- Purpose: joins a small gripper to a robot arm. It is bolted to the arm first; the gripper then slides on and is screwed from the sides.
- Datum: the flange axis and the gripper's rear face; sizes in mm.
- Arm side: ISO 9409-1-25-4-M4, so four M4 threads on a 25 circle at 45 degrees, a 16 recess, and a 4 dowel hole on the circle at the top.
- Gripper side: two cheeks 40.2 apart and 8.2 deep, from 8 below the axis to 21 above. A 7 square key, on its corner, stands 2.4 out on the axis.
- Side screws: M3 × 8 countersunk, through cheeks 3.9 thick, 3.8 behind the face, at 3 below and 12 above the axis.
- Loads: 100 N pull; 3.6 N m bending up or down.
- Dry indoor use, 100 a year.

Once the gripper is on, nobody can reach the flange screws, so their heads must disappear into the plate. Pockets 3.4 mm deep do that for ISO 7380 button heads, which are 2.2 mm high; the 4 mm head of a cap screw would stand 0.6 mm out and keep the gripper off the plate. With the plate 8.6 mm thick, M4 × 10 screws still get 4.8 mm of thread in the arm. The same thickness keeps the cheeks 0.4 mm off the flange, so the plate alone seats.

Under bending the joint tips about an edge, with the side screws 5 and 20 mm from it. Each far screw then takes 3600 / (2 × (5² + 20²) / 20) = 85 N. On a 4 × 4 mm insert that is 5 MPa, which solid PETG bears.

A 15.9 mm spigot centres the plate in the recess, and a reamed hole takes the dowel. The key's hole is 7.2 mm square. I print the plate on its gripper face, so that the spigot builds upward and comes out round.

The model, in CadQuery:

```python
"""Wrist plate. Is bolted to the arm first. The face toward the gripper lies on z = 0, and the dowel toward -Y."""

from math import cos, radians, sin
import cadquery as cq

M4_CLEAR = 4.5
M3_INSERT_D = 4.0
SHORT_INSERT_HOLE_L = 5.5
M4_POCKET_D = 8.2
M4_POCKET_DEPTH = 3.4
DOWEL_L = 8.0
DOWEL_HOLE_D = 3.97
REAMER_RUN_OUT = 0.6
LEAD_IN = 0.4
BRIDGE_STEP = 0.2
PLATE_W = 40.0
PLATE_H = 34.0
PLATE_T = 8.6
PLATE_R = 4.0
FLANGE_PCD = 25.0
SPIGOT_D = 15.9
SPIGOT_H = 3.0
KEY_AF = 7.0
KEY_PLAY = 0.2
CHEEK_SCREW_Y = 3.8
CHEEK_SCREW_HEIGHTS = (-3.0, 12.0)
ON_FLOOR = (True, True, False)


def polar(radius, angle):
    return radius * cos(radians(angle)), radius * sin(radians(angle))


FLANGE_SCREWS = [polar(FLANGE_PCD / 2, 45 + 90 * k) for k in range(4)]
CHEEK_SCREWS = [(-z, CHEEK_SCREW_Y) for z in CHEEK_SCREW_HEIGHTS]


def bridged_pocket(diameter, depth, hole):
    """A round pocket in the face that lies on the bed. Two steps of one layer each let the printer bridge it round the hole."""
    top = cq.Workplane("XY", origin=(0, 0, depth))
    sides = (
        top.pushPoints([(0, side * (hole + diameter) / 2) for side in (1, -1)])
        .rect(diameter, diameter)
        .extrude(BRIDGE_STEP)
    )
    return (
        cq.Workplane("XY")
        .circle(diameter / 2)
        .extrude(depth + BRIDGE_STEP)
        .cut(sides)
        .union(top.box(hole, hole, 2 * BRIDGE_STEP, centered=ON_FLOOR))
    )


key = (
    cq.Workplane("XY")
    .box(KEY_AF + KEY_PLAY, KEY_AF + KEY_PLAY, PLATE_T + SPIGOT_H, centered=ON_FLOOR)
    .rotate((0, 0, 0), (0, 0, 1), 45)
)

plate = (
    cq.Workplane("XY")
    .box(PLATE_W, PLATE_H, PLATE_T, centered=ON_FLOOR)
    .edges("|Z")
    .fillet(PLATE_R)
    .union(cq.Workplane("XY").circle(SPIGOT_D / 2).extrude(PLATE_T + SPIGOT_H))
    .faces(">Z")
    .edges()
    .chamfer(LEAD_IN)
    .cut(key)
    .faces("<Z")
    .edges()
    .chamfer(LEAD_IN)
    .copyWorkplane(cq.Workplane("XY", origin=(0, 0, PLATE_T)))
    .pushPoints([(0, -FLANGE_PCD / 2)])
    .cskHole(DOWEL_HOLE_D, DOWEL_HOLE_D + 2 * LEAD_IN, 90, DOWEL_L - SPIGOT_H + REAMER_RUN_OUT)
    .pushPoints(FLANGE_SCREWS)
    .hole(M4_CLEAR)
)

pocket = bridged_pocket(M4_POCKET_D, M4_POCKET_DEPTH, M4_CLEAR + BRIDGE_STEP)
for x, y in FLANGE_SCREWS:
    plate = plate.cut(pocket.translate((x, y, 0)))

insert_holes = (
    cq.Workplane("YZ")
    .workplane(offset=PLATE_W / 2 - SHORT_INSERT_HOLE_L)
    .pushPoints(CHEEK_SCREWS)
    .circle(M3_INSERT_D / 2)
    .extrude(SHORT_INSERT_HOLE_L)
)
plate = plate.cut(insert_holes).cut(insert_holes.mirror("YZ"))

result = plate
```
